Glue strings and drips fall on a dispensing robot every day. A long cover shields each table's guides, and both its ends have to be closed. Zero: deck surface at the middle of the cover; y across, z up, in mm.
- Cover: 118 wide, top at z 23, M3 threads in its end at y ±54, z 18.5. It weighs 6 N and has no other support than its two end closures.
- End block behind: M4 threads at y ±44, z 6.5.
- Cover and end block both stop 2 mm short of the bed's end.
- The bed's sills stand at y 54 to 58 on each side, up to z 2.
- The carriage's side slots, z 2 to 12, must be shut at their ends.
- One part for front and rear ends.
- 1,200 a year.

The part fills the last 2 mm of the bed's length, so it is a flat plate of 2 mm 5052-H32, laser-cut, tumbled and anodised.

Its outline follows the cover: 118 mm wide, with its top edge at 23 mm. That width also shuts the ends of the carriage's slots. At the foot it narrows to 107.4 mm and drops between the sills with 0.3 mm free on each side. It is drawn 0.2 mm above the sills and the deck's level, so that it doesn't jam on an edge. The 4.5 mm holes let it sink 0.25 mm on its M4 screws, so it may come to rest on the sills; that does no harm, as the screws still go in.

Two 4.5 mm holes fix it to the end block and two 3.4 mm holes hold the cover. The cover's weight, 3 N at each end, acts in the plane of the sheet, where 2 mm is ample.

The plate is symmetrical about its middle, so either face can look outward and one part serves all four ends.

The part in FreeCAD (millimetres):

```python
"""Y end plate, lying flat: x runs across and y up from the deck's surface, which are the brief's y and z.

The heights among the constants count from the bench, 135 below the deck's surface; only SILL_H counts from the deck's surface.
"""

import FreeCAD as App
import Part
from FreeCAD import Vector

BOTH = (-1, 1)
CLEAR = {3: 3.4, 4: 4.5, 5: 5.5, 6: 6.6, 8: 9}
DECK_Z = 135
Y_COVER_HALF = 59
Y_COVER_TOP = 158
Y_END_T = 2
SILL_Y, SILL_H = 54, 2  # the beds' sills keep spills out and leave slots of 10
Y_COVER_SCREW, Y_END_SCREW = (54, 153.5), (44, 141.5)


def mirrored(half):
    return [*half, *[(-x, y) for x, y in half[::-1]]]


def drill(shape, points, d, depth):
    return shape.cut([Part.makeCylinder(d / 2, depth, p) for p in points])


def prism(corners, length):
    points = [Vector(x, y, 0) for x, y in corners]
    return Part.Face(Part.makePolygon(points + points[:1])).extrude(Vector(0, 0, length))


top = Y_COVER_TOP - DECK_Z
plate = prism(mirrored([(SILL_Y - 0.3, 0.2), (SILL_Y - 0.3, SILL_H + 0.2), (Y_COVER_HALF, SILL_H + 0.2), (Y_COVER_HALF, top)]), Y_END_T)
top_corners = [e for e in plate.Edges if abs(e.CenterOfMass.y - top) < 1e-4 and abs(e.CenterOfMass.z - Y_END_T / 2) < 1e-4]
plate = plate.makeFillet(1, top_corners)
for (y, z), thread in ((Y_COVER_SCREW, 3), (Y_END_SCREW, 4)):
    plate = drill(plate, [Vector(s * y, z - DECK_Z, 0) for s in BOTH], CLEAR[thread], Y_END_T)

result = plate
Part.show(result)
```
